- Drives the gear for the tool's rotation in a robot wrist.
- Datum: the front face of the rear bearing, z = 0, z forward.
- Rear bearing: 8 × 19 × 6, from z = -6 to 0. Behind it an 8 mm lip seal, z = -10.5 to -6.5.
- Front bearing: same size, z = 32 to 38, pushed back by a 25 N spring washer.
- Driven gear: module 1, 37 teeth, 20°, axis 32 mm away, teeth from z = 4.5 to 10.5.
- Input: a tube with an 8 mm bore, open at z = -14, floor at z = -36, and a 3 mm cross hole at z = -24.
- The teeth turn in a 31 mm bore.
- 0.5 N m peak, up to 5,900 rpm, reversing, in grease. 400 a year.

At a 32 mm centre distance, 37 teeth of module 1 leave 27 for the pinion, 29 mm over the tips. That clears the bore by 1 mm all round. The tooth force is only 0.5 / 0.0135 = 37 N, so hardness for wear and the seal's lip counts more than strength: 16MnCr5, turned, hobbed, case-hardened and ground.

Teeth and shaft are one piece, which saves a joint that could work loose in reversing. The teeth are 7 mm wide against the gear's 6, so they overlap it by 0.5 mm at each end.

The journals are 8.004 mm, a close fit in both bearings. Shoulders of 11 mm at z = 0 and 32 take the spring's push without touching the outer rings. The plain tail is 7.98 mm, slides 20 mm into the tube and is cross-drilled for a 3 mm pin.

CAD program (build123d, mm):

```python
"""Twist pinion. Here z = 0 is the wrist's centre: the brief's datum lies at z = -146, and z points forward as there."""

import math
from collections import namedtuple
from build123d import *

def face(way, x=0, y=0, z=0):
    """A frame at x, y, z whose own z points that way; on upright faces its y points up."""
    across, out = {"+Z": ((1, 0, 0), (0, 0, 1)), "-Z": ((1, 0, 0), (0, 0, -1)),
                   "+Y": ((-1, 0, 0), (0, 1, 0)), "-Y": ((1, 0, 0), (0, -1, 0)),
                   "+X": ((0, 1, 0), (1, 0, 0)), "-X": ((0, -1, 0), (-1, 0, 0))}[way]
    return Plane((x, y, z), across, out).location


def polar(r, angle):
    return r * math.cos(math.radians(angle)), r * math.sin(math.radians(angle))


Round = namedtuple("Round", "start outside inside", defaults=[()])
Gear = namedtuple("Gear", "module teeth start end")
PRESS = 0.02
BEARING_FIT = 0.008
LEAD_IN = 0.5
BACKLASH = 0.06
B698 = (8, 19, 6)
JOINT_X, PLATE_THICK = -158, 12  # end of the beam, from the wrist centre
WRIST_TEETH = {"R": Gear(1, 37, -122, -116), "B": Gear(1, 37, -129.5, -123.5), "T": Gear(1, 37, -141.5, -135.5)}
PINION_TEETH = {axis: Gear(g.module, 27, g.start - 0.5, g.end + 0.5) for axis, g in WRIST_TEETH.items()}
GEAR_D, PINION_D = (g["R"].module * (g["R"].teeth + 2) for g in (WRIST_TEETH, PINION_TEETH))
SHAFT_D = B698[0]
SHAFT_SHOULDER = 11
PIN_D = 3
PINION_TAIL = -180
TAIL_PIN = -170
COLLAR_BACK = JOINT_X + PLATE_THICK
GEAR_ROOM_END = -114
JOURNAL_D = SHAFT_D + BEARING_FIT / 2
PINION_SHAFTS = {axis: Round(PINION_TAIL, [(SHAFT_D - PRESS, JOINT_X - 1), (JOURNAL_D, COLLAR_BACK), (SHAFT_SHOULDER, g.start), (PINION_D, g.end),
                                          (SHAFT_SHOULDER, GEAR_ROOM_END), (JOURNAL_D, GEAR_ROOM_END + 5.5)]) for axis, g in PINION_TEETH.items()}
CUT = Mode.SUBTRACT


def corners(points):
    """Each corner of an outline with its radius and the directions in and out."""
    spots = [Vector(p[0], p[1]) for p in points]
    for k, p in enumerate(points):
        here = spots[k]
        yield here, (p[2] if len(p) > 2 else 0), (here - spots[k - 1]).normalized(), (spots[(k + 1) % len(spots)] - here).normalized()


def outline(points):
    """The sketch of an outline, with its corners rounded."""
    arcs = []
    for here, r, come, go in corners(points):
        half = math.acos(max(-1, min(1, come.dot(go)))) / 2
        middle = here + (go - come).normalized() * (r / math.cos(half) - r) if r else None
        arcs.append((here - come * r * math.tan(half), middle, here + go * r * math.tan(half)))
    edges = []
    for (start, middle, end), (following, _, _) in zip(arcs, arcs[1:] + arcs[:1]):
        if middle is not None:
            edges.append(Edge.make_three_point_arc(start, middle, end))
        if (following - end).length > 1e-6:
            edges.append(Edge.make_line(end, following))
    return Face(Wire(edges))


def spun(at, profile, mode=Mode.ADD):
    """A profile (r, z, radius) revolved about the frame's z; its seam lies toward -y."""
    revolve(at * Rot(0, 0, -90) * Rot(90, 0, 0) * outline(profile), Axis(at.position, Plane(at).z_dir), mode=mode)


def rods(at, points, d, z0, z1, mode=Mode.ADD):
    add([at * Pos(x, y, z0) * Solid.make_cylinder(d / 2, z1 - z0) for x, y in points], mode=mode)


def rod(at, d, z0, z1, mode=Mode.ADD):
    rods(at, [(0, 0)], d, z0, z1, mode)


def contour(start, steps, inside=False):
    """The (r, z) points along the steps of a round piece, with a lead-in on every edge that stands out."""
    way = -1 if inside else 1
    points, z0 = [], start
    for k, (d, z1) in enumerate(steps):
        before, after = (way * (d - steps[n][0]) / 2 if 0 <= n < len(steps) else 9 for n in (k - 1, k + 1))
        first, last = (min(LEAD_IN, (z1 - z0) / 2) if d and rise > LEAD_IN else 0 for rise in (before, after))
        points += [(d / 2 - way * first, z0)] * bool(first) + [(d / 2, z0 + first), (d / 2, z1 - last)] + [(d / 2 - way * last, z1)] * bool(last)
        z0 = z1
    return points


def turned(piece, at=Pos()):
    bore = contour(piece.start, piece.inside or [(0, piece.outside[-1][1])], inside=True)
    spun(at, contour(piece.start, piece.outside) + bore[::-1])


def cross_hole(z):
    rod(face("+X", z=z), PIN_D, -12, 12, CUT)


def toothed(gear):
    """Cuts involute teeth of 20 degrees into a blank; one tooth points along x."""
    pitch = gear.module * gear.teeth / 2
    base, root, tip = pitch * math.cos(math.radians(20)), pitch - 1.25 * gear.module, pitch + gear.module + 0.1

    def involute(r):
        angle = math.acos(min(1, base / r))
        return math.tan(angle) - angle

    def flank(r, side):
        tooth = (math.pi * gear.module / 2 - BACKLASH) / (2 * pitch) + involute(pitch) - involute(r)
        return Vector(*polar(r, side * (180 / gear.teeth - math.degrees(tooth))), gear.start)

    foot = max(base, root)
    edges = [Edge.make_three_point_arc(flank(foot, s), flank((foot + tip) / 2, s), flank(tip, s)) for s in (1, -1)]
    edges += [Edge.make_line(flank(root, s), flank(foot, s)) for s in (1, -1) if foot > root]
    edges += [Edge.make_line(flank(r, 1), flank(r, -1)) for r in (root, tip)]
    gap = Solid.extrude(Face(Wire(edges)), (0, 0, gear.end - gear.start))
    add([Rot(0, 0, (k + 0.5) * 360 / gear.teeth) * gap for k in range(gear.teeth)], mode=CUT)


axis = "T"

with BuildPart() as part:
    turned(PINION_SHAFTS[axis])
    toothed(PINION_TEETH[axis])
    cross_hole(TAIL_PIN)

result = part.part
```
